Please design the block that carries a robot's wheel shaft outside its frame. Measure outward from the mounting plate's outer face, and up from the axle.

- The plate is 8 mm thick with a 50 mm bore. A gearbox pilot fills the bore's inner 3 mm, and its end face bears on the inner bearing. Four 6.6 mm holes sit at ±37 mm, 17 mm below and 44 mm above the axle.
- Two 6004 bearings (42 x 12 mm) are centred at 1 and 41 mm, with a spacer between their outer rings.
- A 25 x 35 x 7 mm lip seal goes outside them.
- A mudguard stay bolts on at 47 mm, with two M5 screws at ±14 mm, 48 mm up.
- The turning wheel hub begins at 62 mm.

The tyre's centre is at 87 mm, and shocks push it up with 650 N. Expect rain and grit. Twenty a year.

Both bearing seats have to be in line, so one 42 mm bore takes the whole stack. A shoulder at 47 mm stops the outer bearing, and the gearbox pilot closes the other end, so no retaining ring is needed. A 48 mm nose beyond the block holds the seal and ends at 57 mm, 5 mm short of the hub.

It is milled from 6061-T6. The 49.97 mm spigot centres it in the plate and leaves a 4 mm wall round the bearing.

The shock makes 57 N m at the plate. Tilting about the upper edge, the two lower M6 screws hold it at 79 mm, with 360 N each. Their threads are 14 mm deep.

Three pockets open toward the plate, which covers them, and save about 0.19 kg. They leave at least 6 mm of wall round the bearings. The upper one stops 19 mm short of the outer face, so the stay's blind threads have metal behind them.

CAD program (build123d, mm):

```python
"""Axle housing.

The origin lies on the axle at the plate's inner face, 8 mm inboard of the brief's datum; z runs outward and y up.
"""

import math
from build123d import *

UP = (Align.CENTER, Align.CENTER, Align.MIN)
CUT = Mode.SUBTRACT


def pair(x, y=0):
    """A point and its mirror image across x = 0."""
    return [(x, y), (-x, y)]


QUARTER = 6.35  # 1/4-20 UNC
PITCH = {3: 0.5, 4: 0.7, 5: 0.8, 6: 1, QUARTER: 1.27, 8: 1.25, 12: 1.75, 22: 1.5}
BEARING_6004 = (20, 42, 12)
LEAD_IN = 0.5
PLATE_T = 8
HOUSING_W, HOUSING_LOW, HOUSING_HIGH, HOUSING_R, HOUSING_FACE = 90, -27, 62, 8, 55
NOSE_D, NOSE_Z, NOSE_BORE, SPIGOT_D, SPIGOT_Z = 48, 65, 28, 49.97, 3.5
HOUSING_SCREWS, HOUSING_THREAD = pair(37, -17) + pair(37, 44), 14
HOUSING_EDGE = 2
HOUSING_POCKETS, HOUSING_POCKET_R = [((52, 22), (0, 43), 36)] + [((14, 44), at, 43) for at in pair(34, 13)], 6.5  # size, middle and floor
SEAL, SEAL_Z = (25, 35, 7), 56  # DIN 3760
STAY_SCREWS = pair(14, 48)
STAY_THREAD = 10


def outline(points, plane=Plane.XY):
    """A face through (x, y) or (x, y, corner radius) points."""
    with BuildSketch(plane) as sketch:
        Polygon(*[p[:2] for p in points], align=None)
        for x, y, radius in (p for p in points if len(p) == 3):
            fillet(sketch.vertices().sort_by_distance((x, y, 0))[0], radius)
    return sketch.sketch


def turned(profile):
    """Revolves (radius, z) points about z."""
    revolve(outline(profile, Plane.XZ), Axis.Z)


def bores(points, diameter, z0, z1, plane=Plane.XY, mode=CUT):
    """Round holes from z0 to z1 at points of a plane; with Mode.ADD, bosses."""
    with Locations(*[Location(plane) * Pos(x, y, (z0 + z1) / 2) for x, y in points]):
        Cylinder(diameter / 2, abs(z1 - z0), mode=mode)


def blind_threads(points, d, z, depth, plane=Plane.XY):
    """Blind tapped holes from z, up if depth is positive, each with its drilled run-out and point."""
    way, core = math.copysign(1, depth), d - PITCH[d]
    end = z + depth + way * 3 * PITCH[d]
    bores(points, d, z, z + depth, plane)
    bores(points, core, z, end, plane)
    with Locations(*[Location(plane) * Pos(x, y, end) * Rot(90 - 90 * way, 0, 0) for x, y in points]):
        Cone(core / 2, 0, 0.3 * core, align=UP, mode=CUT)


def slab(length, width, z0, z1, radius=0, at=(0, 0), plane=Plane.XY, mode=Mode.ADD):
    """A rectangle with round corners, extruded from z0 to z1."""
    corners = [(at[0] + i * length / 2, at[1] + j * width / 2, radius)[: 3 if radius else 2] for i, j in ((1, 1), (-1, 1), (-1, -1), (1, -1))]
    extrude(outline(corners, plane.offset(z0)), z1 - z0, dir=plane.z_dir, mode=mode)


seat, spigot = BEARING_6004[1] / 2, SPIGOT_D / 2
with BuildPart() as housing:
    slab(HOUSING_W, HOUSING_HIGH - HOUSING_LOW, PLATE_T, HOUSING_FACE, HOUSING_R, (0, (HOUSING_HIGH + HOUSING_LOW) / 2))
    fillet(housing.edges().group_by(Axis.Z)[-1], HOUSING_EDGE)
    turned([(0, SPIGOT_Z), (spigot - LEAD_IN, SPIGOT_Z), (spigot, SPIGOT_Z + LEAD_IN), (spigot, PLATE_T), (NOSE_D / 2, PLATE_T), (NOSE_D / 2, NOSE_Z), (0, NOSE_Z)])
    bore = [(0, SPIGOT_Z), (seat + LEAD_IN, SPIGOT_Z), (seat, SPIGOT_Z + LEAD_IN), (seat, HOUSING_FACE), (SEAL[1] / 2, HOUSING_FACE),
            (SEAL[1] / 2, SEAL_Z + SEAL[2]), (NOSE_BORE / 2, SEAL_Z + SEAL[2]), (NOSE_BORE / 2, NOSE_Z), (0, NOSE_Z)]
    revolve(outline(bore, Plane.XZ), Axis.Z, mode=CUT)
    for size, at, floor in HOUSING_POCKETS:
        slab(*size, PLATE_T, floor, HOUSING_POCKET_R, at, mode=CUT)
    blind_threads(HOUSING_SCREWS, 6, PLATE_T, HOUSING_THREAD)
    blind_threads(STAY_SCREWS, 5, HOUSING_FACE, -STAY_THREAD)

result = housing.part
```
